A benchtop drill press's head joins column, quill and drive against 700 N of upward thrust at the quill, indoors among chips; 5,000 a year, without shims. From the column's axis and the head's sole (x forward, y toward the feed handles, z up), it meets a 48 mm column ending at z=104; at x=126.5 a 40 mm quill with 50 mm stroke, its top at z=110, below two 40 mm bearings at z=118 to 146; and at x=98.5, z=30 a pinion 21.9 mm across with 22 and 14 mm journals, between a hub at y=36.7 and a 42 mm spring cap at y=-29. It carries the belt tray at z=116 on seats at x=-21 and x=86, M8 motor pivots at x=-27, y=-38, z=28 and 96, an 8 mm tension rod at y=38.5, z=81, a 10 mm depth rod at x=143, y=-39, and a switch box on x=152, where two M4 earth screws also go in at y=±15, z=68. From the handles' side an M8 screw at x=126.5, z=18 guides the quill and ends its stroke, and an M6 screw at x=25, z=81 locks the tension rod.

Quill and bearings share one diameter, so one straight 40 mm bore serves both, and no steps have to be aligned. At full stroke it still guides 59 mm of quill. The column's socket is bored in the same set-up, which keeps the two parallel without shims.

Thrust puts 700 N × 126.5 mm = 89 N m on the column. The socket is relieved in its middle and grips on two lands, 32 and 16 mm long. Their centres lie 80 mm apart, so each takes 1.1 kN. A shoulder rests on the column's end, and an M8 set screw in each land stops the head from lifting. Their grip must be tested at 700 N.

The pinion's 22 mm bore opens to one side, so its 21.9 mm teeth pass through it.

With so many neighbours, casting in sand is the cheap way: lugs, bosses and tray seats come with the body. Cores leave walls of about 4 mm, and only the mating faces and holes are machined.

The model, in build123d:

```python
"""Head. Its origin is the mouth of the column socket, level with the sole.

Names that end in _Z are heights above the bench; the sole lies at HEAD_Z.
"""

from math import radians, tan
from build123d import *

X, Y, Z = Vector(1, 0, 0), Vector(0, 1, 0), Vector(0, 0, 1)
CUT = Mode.SUBTRACT
SIDES = (-1, 1)
CLEAR = {3: 3.4, 4: 4.5, 5: 5.5, 6: 6.6, 8: 9, 10: 10.5, 12: 12.5}  # clearance holes
TAPS = {3: (0.5, 2.5), 4: (0.7, 3.3), 5: (0.8, 4.2), 6: (1, 5), 8: (1.25, 6.8), 10: (1.5, 8.5), 12: (1.75, 10.2)}  # pitch, tap drill
IRON_WALL = 4.5
DRAFT, FILLET, BLEND, STOCK = 1.5, 3, 2.2, 2  # sand castings: degrees, inside corners, roots of bosses, and what is left on a face to machine
LEAN = tan(radians(DRAFT))
COLUMN_D = 48
COLUMN_TOP_Z = 481
COLLAR_D = 61  # round the column
SPINDLE_X = 126.5
HEAD_Z, HEAD_H, HEAD_HALF = 377, 108, 28.5
HEAD_WALL, BROW_X, BROW_H = 4, 143, 115  # the brow shuts the back of the switch box
HEAD_REAR, HEAD_FRONT = -30, 152
HEAD_WAIST_H, HEAD_CHIN_H, HEAD_HEEL_H = 17, 5, 6
NECK_D, NECK_H = 50, 151  # carries the two 6203 bearings
CLIP_GROOVE_D, CLIP_GROOVE_W = 42.5, 1.85  # for DIN 472 40 x 1.75
HEAD_MOUTH_X, HEAD_WINDOW_X, HEAD_WINDOW_HALF, SOCKET_SHOULDER = (33, 98), (35, 76), 19, 4  # openings of the core
PINION_BARREL_R = 15.5
COLUMN_LANDS_H, HEAD_HOLLOW_X = (32, 88), (19.5, 111)  # the core runs between the lands, and this far round the barrels of column and quill
LOCK_SCREWS_H, LOCK_BOSS_Y = (25, 97), 34
PIVOT_X, PIVOT_Y, PIVOT_LUGS_Z, PIVOT_LUG_T, PIVOT_LUG_R, PIVOT_HOLE = -27, -38, (405, 473), 8, 9, 8.2
LUG_ROOT_Y = -28.7  # the lugs are milled from their tips to here
DEPTH_X, DEPTH_Y, DEPTH_LUG_Z = 143, -39, 390
GUIDE_Z = 395
GUIDE_BOSS_Y = 31
QUILL_D = 40
SLEEVE_BEARING = (17, 24.4, 40, 12)
SLEEVE_Z = 495
SPACER_H = 4
BORE_CLIP_T = 1.75
SLEEVE_STACK = 2 * SLEEVE_BEARING[3] + SPACER_H
TENSION_Y, TENSION_Z, TENSION_BOSS_Y = 38.5, 458, 49
TENSION_BOSS_X, TENSION_LUG_X = (18, 32), (64, 73)  # the rod runs in both
TENSION_D = 8
TENSION_SEAT_D = 14
PINION_X, PINION_Z, PINION_HALF = 98.5, 407, 9
JOURNAL_D = 22
PINION_END_D = 14
FEED_BOSS_D = 37
FEED_BOSS_Y = 36.5
CAP_Y = -29
CAP_D = 42
CAP_T = 1
CAP_PLAY = 0.6
CAP_NIB_W = 3.8
CAP_NIB_H = 2.5
DEPTH_ROD_D = 10
TRAY_Z = 493
TRAY_SEATS, TRAY_SEAT_W, TRAY_THREAD = [(-21, 21), (86, 17)], 13, 14  # x, and y of the screws
TRAY_SCREWS = [(x, s * y) for x, y in TRAY_SEATS for s in SIDES]
BOX_SCREW_Y = 15
BOX_THREAD = 7
BOX_SCREWS, EARTH_SCREWS = [[(s * BOX_SCREW_Y, z) for s in SIDES] for z in (464, 445)]


def level(z):
    """Plan view at a height: (x, y), facing up."""
    return Plane.XY.offset(z)


def side(y):
    """Side view: (x, z), facing -y."""
    return Plane.XZ.offset(-y)


def front(x):
    """Front view: (y, z), facing +x."""
    return Plane.YZ.offset(x)


def outline(plane, *corners):
    """A polygon; a corner's third number rounds it."""
    with BuildSketch(plane) as sketch:
        with BuildLine():
            Polyline(*[c[:2] for c in corners], close=True)
        make_face()
        for u, v, radius in (c for c in corners if len(c) == 3 and c[2]):
            fillet(sketch.vertices().sort_by_distance((u, v, 0))[0], radius)
    return sketch.sketch


def panel(plane, u0, u1, v0, v1, radius=0):
    return outline(plane, (u0, v0, radius), (u1, v0, radius), (u1, v1, radius), (u0, v1, radius))


def slot(plane, a, b, width):
    with BuildSketch(plane) as sketch:
        SlotCenterPoint(((a[0] + b[0]) / 2, (a[1] + b[1]) / 2), b, width)
    return sketch.sketch


def disc(at, way, d):
    with BuildSketch(Plane(at, z_dir=way)) as sketch:
        Circle(d / 2)
    return sketch.sketch


def block(x0, x1, y0, y1, z0, z1, mode=Mode.ADD):
    extrude(panel(level(z0), x0, x1, y0, y1), z1 - z0, mode=mode)


def boss(at, way, d, length, draft=0):
    extrude(disc(at, way, d), length, taper=draft)


def bore(at, way, d, depth):
    bores([at], way, d, depth)


def bores(places, way, d, depth):
    extrude([disc(at, way, d).face() for at in places], depth, mode=CUT)


def drill_depth(d, thread_depth):
    """To the tap drill's point, under a blind thread."""
    pitch, core = TAPS[d]
    return thread_depth + 1.6 * pitch + core / 2 * tan(radians(20))


def tapped(at, way, d, depth):
    """A blind thread, with the tap drill's end under it."""
    pitch, core = TAPS[d]
    turned((0, 0), (d / 2, 0), (d / 2, depth), (core / 2, depth), (core / 2, depth + 1.6 * pitch), (0, drill_depth(d, depth)), at=at, way=way, mode=CUT)


def turned(*profile, at=(0, 0, 0), way=Z, mode=Mode.ADD):
    """Revolves (radius, height) corners about an axis."""
    frame = Plane(at, z_dir=way)
    revolve(outline(Plane(at, x_dir=frame.x_dir, z_dir=-frame.y_dir), *profile), Axis(at, way), mode=mode)


def cast_boss(at, way, d, height, draft=4):
    """A boss that blends into its wall."""
    turned((0, -2), (d / 2 + 2.5, -2), (d / 2 + 2.5, -0.4), (d / 2, 0.3, BLEND), (d / 2 - height * tan(radians(draft)), height), (0, height), at=at, way=way)


def lead_in(at, way, d, size=0.5):
    """Chamfers the mouth of a hole that runs along way."""
    turned((0, 0), (d / 2 + size, 0), (d / 2 - size, 2 * size), (0, 2 * size), at=at, way=way, mode=CUT)


def edges_at(part, axis, value):
    """The edges that lie in a plane across an axis."""
    return [e for e in part.edges() if all(abs((e @ t).dot(axis) - value) < 0.001 for t in (0, 0.4, 1))]


def blend(part, radius, parting=0):
    """Rounds the corner in which the last feature meets the rest, but not in a face at y = parting."""
    fillet([e for e in part.edges(Select.NEW) if any(abs((e @ t).Y - parting) > 0.01 for t in (0, 0.4, 1))], radius)


PINION_H, TENSION_H, GUIDE_H, TRAY_SEAT_H = (z - HEAD_Z for z in (PINION_Z, TENSION_Z, GUIDE_Z, TRAY_Z))
THUMB_X, JOURNAL_DEPTH = sum(TENSION_BOSS_X) / 2, FEED_BOSS_Y + PINION_HALF + 4
CLIP_GROOVES_H = (SLEEVE_Z - HEAD_Z - BORE_CLIP_T, SLEEVE_Z - HEAD_Z + SLEEVE_STACK)
LUG_FACES = [(DEPTH_X - 18, HEAD_FRONT + 2, DEPTH_LUG_Z - HEAD_Z, 1),
             *[(PIVOT_X - PIVOT_LUG_R - 3, PIVOT_X + 12, z - HEAD_Z - PIVOT_LUG_T * (s < 0), s) for z in PIVOT_LUGS_Z for s in SIDES]]


def head_core(prints=0):
    """The hollow of the head. It opens below and above, runs through the column socket and relieves its middle, and leaves the barrels of quill and pinion whole"""
    half, roof, low, high = HEAD_HALF - HEAD_WALL, HEAD_H - HEAD_WALL, -STOCK - 1 - prints, TRAY_SEAT_H + STOCK + prints
    (rear, mouth), (tail, nose), heel = HEAD_MOUTH_X, HEAD_HOLLOW_X, HEAD_WAIST_H + HEAD_WALL
    back, chin, throat = PINION_X - PINION_BARREL_R, PINION_H - PINION_BARREL_R, PINION_H + PINION_BARREL_R
    (column_low, column_high), socket, barrel = COLUMN_LANDS_H, COLUMN_D / 2 - STOCK, COLUMN_D / 2 + HEAD_WALL
    with BuildPart() as core:
        extrude(outline(side(0), (rear, low), (mouth, low), (mouth, chin, FILLET), (back, chin, 11), (back, throat, 14), (nose, throat, 4), (nose, roof, 4), (tail, roof, 4),
                        (tail, heel, 4), (rear, heel, 2)), half, taper=DRAFT)
        fillet([e for e in edges_at(core, Y, -half) if e.center().Z > low + 1], FILLET)
        # It follows both barrels, so that no heavy corner is left where they meet the flank.
        for x, d in ((0, COLUMN_D), (SPINDLE_X, QUILL_D)):
            bore((x, 0, 0), Z, d + 2 * HEAD_WALL, HEAD_H)
            blend(core, BLEND)
        with BuildPart() as passage:
            extrude(panel(side(0), 0, 2 * barrel, column_low, column_high, 4), half, taper=DRAFT)
            fillet(edges_at(passage, Y, -half), FILLET)
        extrude(panel(side(0), *HEAD_WINDOW_X, roof - 2, high), HEAD_WINDOW_HALF, taper=DRAFT)
        fillet([e for e in edges_at(core, Y, -HEAD_WINDOW_HALF) if abs((e % 0).Z) > 0.5], 6)
        mirror(about=Plane.XZ)
        with BuildPart() as corner:
            extrude(panel(side(0), HEAD_REAR + IRON_WALL, barrel / 2, column_low + 3, column_high - 3, 4), half, taper=DRAFT)
            fillet(edges_at(corner, Y, -half), FILLET)
        turned((0, low), (socket, low), (socket, column_low - 2), (socket + 4, column_low + 2), (socket + 4, column_high - 2), (socket, column_high + 2),
               (socket, roof - STOCK - 2), (COLUMN_D / 2 - SOCKET_SHOULDER, roof - STOCK), (COLUMN_D / 2 - SOCKET_SHOULDER, high), (0, high))
    return core.part


def head_lug(plan, low, high):
    """A flat lug on the flank away from the feed handles, drafted above and below."""
    with BuildPart() as lug:
        extrude(outline(level(low - 2), *plan), high - low + 4)
        extrude(outline(front(0), *[(y, h + s * (y - LUG_ROOT_Y) * LEAN) for y, h, s in ((-60, low, -1), (0, low, -1), (0, high, 1), (-60, high, 1))]),
                HEAD_FRONT + 10, both=True, mode=Mode.INTERSECT)
    return lug.part


def tray_seat(x, y, past=0):
    """One side of a bar across the head's top, on which the belt tray is screwed"""
    r, end, foot, top = TRAY_SEAT_W / 2, -y - TRAY_SEAT_W / 2, HEAD_H - 4, TRAY_SEAT_H + STOCK + 0.5
    with BuildPart() as seat:
        extrude(outline(level(foot), (x - r - 0.6, past), (x - r + 0.2, end, 6), (x + r - 0.2, end, 6), (x + r + 0.6, past)), top - foot)
        extrude(panel(side(past), x - 2 * r, x + 2 * r, foot, top), COLLAR_D, taper=DRAFT, mode=Mode.INTERSECT)
    return seat.part


def head_half():
    """The body on one side of the parting, with the barrels of column and quill."""
    face, sole, crown, past = HEAD_FRONT + STOCK + 0.6, -STOCK - 0.6, NECK_H + STOCK + 0.6, 3
    socket = (COLLAR_D / 2 - 1, sole - 1), (COLLAR_D / 2, 0.5), (COLLAR_D / 2, HEAD_H + 1, 2.5), (0, HEAD_H + 5)
    neck = (NECK_D / 2 - 1.5, sole - 1), (NECK_D / 2, HEAD_CHIN_H + 6), (NECK_D / 2, crown + 1), (0, crown + 1)
    with BuildPart() as half:
        extrude(outline(side(past), (0, HEAD_WAIST_H), (70, HEAD_WAIST_H, 12), (96, HEAD_CHIN_H, 20), (face, HEAD_CHIN_H, 4.5),
                        (face, BROW_H, 4.5), (BROW_X, BROW_H, 4.5), (BROW_X - 5, HEAD_H, FILLET), (0, HEAD_H)), HEAD_HALF + past, taper=DRAFT)
        fillet([e for e in edges_at(half, Y, -HEAD_HALF) if e.center().X > 2], 3)
        for x, barrel, radius in ((0, socket, 5), (SPINDLE_X, neck, BLEND)):
            with BuildPart():
                turned((0, sole - 1), *barrel, at=(x, 0, 0))
                extrude(panel(side(past), HEAD_REAR - 10, face + 10, sole, crown), COLLAR_D, taper=DRAFT, mode=Mode.INTERSECT)
            blend(half, radius, past)
        add(tray_seat(*TRAY_SEATS[1], past))
        blend(half, BLEND, past)
        split(bisect_by=Plane.XZ)
    return half.part


def head_casting():
    """The outside as cast, parted on y = 0."""
    with BuildPart() as head:
        add(head_half())
        mirror(about=Plane.XZ)
        # One rear corner carries the motor's lugs; the other follows the socket, so that the motor can swing
        with BuildPart() as corner:
            extrude(panel(side(-1), HEAD_REAR, -1, HEAD_HEEL_H, HEAD_H, 4.5), HEAD_HALF - 1, taper=DRAFT)
            fillet(edges_at(corner, Y, -HEAD_HALF), 3)
        blend(head, 5)
        # The tray's rear seat lies behind the column.
        with BuildPart():
            add(tray_seat(*TRAY_SEATS[0]))
            mirror(about=Plane.XZ)
        blend(head, BLEND)
        # Lugs for the motor plate and the depth rod, bosses for the tension rod and the set screws
        rear, outer = PIVOT_X - PIVOT_LUG_R, PIVOT_Y - PIVOT_LUG_R
        for z in PIVOT_LUGS_Z:
            add(head_lug([(rear - 1, outer, 8), (PIVOT_X + PIVOT_LUG_R, outer, 8), (PIVOT_X + 10, -22), (HEAD_REAR + 2, -17), (rear + 1, -27, 6)],
                         z - HEAD_Z - PIVOT_LUG_T - STOCK, z - HEAD_Z + STOCK))
            blend(head, BLEND)
        add(head_lug([(DEPTH_X - 15, -24), (DEPTH_X - 10, DEPTH_Y - 9, 5), (DEPTH_X + 7.5, DEPTH_Y - 9, 5), (DEPTH_X + 8.2, -24)],
                     HEAD_CHIN_H + 1, DEPTH_LUG_Z - HEAD_Z + STOCK))
        blend(head, BLEND)
        for x0, x1, half in ((TENSION_BOSS_X[0] - STOCK - 0.5, TENSION_BOSS_X[1], 9.5), (*TENSION_LUG_X, 8.5)):
            extrude(panel(side(HEAD_HALF - 1), x0, x1, TENSION_H - half, TENSION_H + half, 3), HEAD_HALF - 1 - TENSION_BOSS_Y, taper=DRAFT)
            blend(head, FILLET)
        fillet(edges_at(head, Y, TENSION_BOSS_Y), 1.5)
        for h in LOCK_SCREWS_H:
            boss((0, LOCK_BOSS_Y - 6, h), Y, 23, 6, 45)
        # Feed bosses: the hub bears on one, the spring cap sits over the other and is keyed by the nib above it.
        cast_boss((PINION_X, HEAD_HALF, PINION_H), Y, FEED_BOSS_D, FEED_BOSS_Y + STOCK - HEAD_HALF)
        boss((PINION_X, 2 - HEAD_HALF, PINION_H), -Y, CAP_D + 2, 2 - CAP_Y - HEAD_HALF, 10)
        boss((PINION_X, CAP_Y, PINION_H), -Y, CAP_D - 2 * (CAP_T + CAP_PLAY), 3, 10)
        extrude(slot(side(-HEAD_HALF), (PINION_X, PINION_H + 18), (PINION_X, PINION_H + 26), CAP_NIB_W), CAP_NIB_H - CAP_Y - HEAD_HALF, taper=3)
        cast_boss((SPINDLE_X, HEAD_HALF, GUIDE_H), Y, 17, GUIDE_BOSS_Y + STOCK - HEAD_HALF, 10)
    return head.part


with BuildPart() as head:
    add(head_casting())
    add(head_core(5), mode=CUT)
    # Milled faces: sole, neck and front; tray seats; feed and guide bosses; lugs
    block(2 * HEAD_REAR, HEAD_FRONT, -COLLAR_D, COLLAR_D, 0, NECK_H, Mode.INTERSECT)
    block(TRAY_SEATS[0][0] - 10, TRAY_SEATS[1][0] + 10, -HEAD_HALF, HEAD_HALF, TRAY_SEAT_H, NECK_H, CUT)
    bore((PINION_X, FEED_BOSS_Y, PINION_H), Y, FEED_BOSS_D, 2 * STOCK)
    bore((SPINDLE_X, GUIDE_BOSS_Y, GUIDE_H), Y, 18, 2 * STOCK)
    extrude([panel(side(LUG_ROOT_Y), x0, x1, *sorted((h, h + 6 * s))).face() for x0, x1, h, s in LUG_FACES], HEAD_HALF, mode=CUT)
    # Column socket, with a shoulder that rests on the tube
    bore((0, 0, 0), Z, COLUMN_D, COLUMN_TOP_Z - HEAD_Z)
    lead_in((0, 0, 0), Z, COLUMN_D, 1)
    # One unbroken bore, 40 H7, guides the quill; both 6203 bearings slide into its top, between two circlips.
    bore((SPINDLE_X, 0, 0), Z, QUILL_D, NECK_H)
    bores([(SPINDLE_X, 0, h) for h in CLIP_GROOVES_H], Z, CLIP_GROOVE_D, CLIP_GROOVE_W)
    lead_in((SPINDLE_X, 0, 0), Z, QUILL_D, 0.3)
    lead_in((SPINDLE_X, 0, NECK_H), -Z, QUILL_D)
    # Cross bore of the pinion shaft
    bore((PINION_X, FEED_BOSS_Y, PINION_H), -Y, JOURNAL_D, JOURNAL_DEPTH)
    bore((PINION_X, 0, PINION_H), -Y, PINION_END_D, 40)
    lead_in((PINION_X, FEED_BOSS_Y, PINION_H), -Y, JOURNAL_D, 0.3)
    # Holes of the tension rod, with a seat for its spring, of the depth rod and of the pivots
    bore((TENSION_BOSS_X[0], TENSION_Y, TENSION_H), X, TENSION_D, TENSION_LUG_X[1] - TENSION_BOSS_X[0] + 1)
    bore((TENSION_BOSS_X[0], TENSION_Y, TENSION_H), -X, TENSION_SEAT_D, 8)
    bore((DEPTH_X, DEPTH_Y, 0), Z, CLEAR[DEPTH_ROD_D], HEAD_WAIST_H)
    bore((PIVOT_X, PIVOT_Y, 0), Z, PIVOT_HOLE, HEAD_H)
    # Tapped holes
    bore((THUMB_X, TENSION_Y, TENSION_H), Y, 6, 20)
    bores([(SPINDLE_X, 0, GUIDE_H), *[(0, 0, h) for h in LOCK_SCREWS_H]], Y, 8, LOCK_BOSS_Y)
    for x, y in TRAY_SCREWS:
        tapped((x, y, TRAY_SEAT_H), -Z, 5, TRAY_THREAD)
    for y, z in BOX_SCREWS + EARTH_SCREWS:
        tapped((HEAD_FRONT, y, z - HEAD_Z), -X, 4, BOX_THREAD)

result = head.part
```
